Design the dry housing for an underwater thruster's motor. z runs from the nozzle's exit to the tail.

- Front: the nose's collar ends at z 87. Behind it come a 42.2 mm land to z 98 and a 41.4 mm one from z 99 to 105, with a 1.5 mm O-ring on a 39.1 mm floor at z 102.5. M3 threads sit at z 95, at 90, 180 and 270 degrees.
- Motor: 40 mm across, z 114 to 209; terminals within 23 mm diameter to z 214.
- Cable fitting: radial at z 222, M10 × 1, stud 6 mm long, sealing on an 18 mm flat.
- Tail cap: M27 × 1 at z 228.5 to 232.5, O-ring for a 28 mm bore at z 236.7, rim seated at z 239.
- A clamp for 44.45 mm diameter grips it between z 162 and 203.
- 30 bar outside; the nose pushes in with 4.1 kN.
- 160 a year.

The clamp fixes the outside at 44.45 mm and the motor needs 40, so the wall has to be thin. A 40.2 mm bore leaves 2.1 mm. At 30 bar the hoop stress is 3 × 44.45 / (2 × 2.125) = 31 MPa, and 45 MPa at the front O-ring, where the bore is 41.5 mm. Both are low for 6061.

I start from thick-walled drawn tube and bore it from both ends, because the rear needs more metal. There the bore drops to 26 mm. This leaves 5.8 mm of thread for the cable fitting under its milled flat, and room for the tail cap's thread.

The front bore steps from 42.3 to 41.5 mm over a short taper. The O-ring passes the lock-screw holes without touching them and is then squeezed by 20%. Those three holes are on its wet side and need no sealing.

The nose's 4.1 kN on the 65 mm² that the chamfers leave of the front face is 63 MPa.

The part in CadQuery (millimetres):

```python
"""Thruster body."""

import cadquery as cq

CLEAR = {2.5: 2.9, 3: 3.4, 4: 4.5, 5: 5.5, 6: 6.6, 8: 9}
BODY_D = 44.45
LOCK_Z = 95
LOCK_ANGLES = (90, 180, 270)
BODY_OUT = [(BODY_D, 87), (BODY_D, 212), (42, 212), (42, 239)]
BODY_IN = [(42.3, 87), (42.3, 99), (41.5, 100.5), (41.5, 105.5), (40.2, 106.5), (40.2, 210), (26, 210), (26, 227), (27, 227), (27, 234), (28, 234), (28, 239)]
ELBOW_Z = 222
ELBOW_SEAT = 18.8
ELBOW_SEAT_D = 18
ELBOW_THREAD = (10, 1)

largest = cq.selectors.RadiusNthSelector(-1)
smallest = cq.selectors.RadiusNthSelector(0)

body = (
    cq.Workplane("XZ")
    .polyline([(d / 2, z) for d, z in BODY_OUT + BODY_IN[::-1]])
    .close()
    .revolve(360, (0, 0, 0), (0, 1, 0))
)
body = body.faces("<Z").edges().chamfer(0.3)
body = body.edges(largest).edges(">Z").chamfer(0.5)
body = body.faces(">Z").edges(largest).chamfer(0.5)
body = body.faces(">Z").edges(smallest).chamfer(0.4)

elbow = cq.Workplane("YZ", origin=(ELBOW_SEAT, 0, ELBOW_Z))
body = body.cut(elbow.circle(ELBOW_SEAT_D / 2).extrude(10))
body = body.cut(elbow.circle(ELBOW_THREAD[0] / 2).extrude(-ELBOW_SEAT))

lock = cq.Workplane("YZ", origin=(0, 0, LOCK_Z)).circle(CLEAR[3] / 2).extrude(BODY_D)
for angle in LOCK_ANGLES:
    body = body.cut(lock.rotate((0, 0, 0), (0, 0, 1), angle))

result = body
```
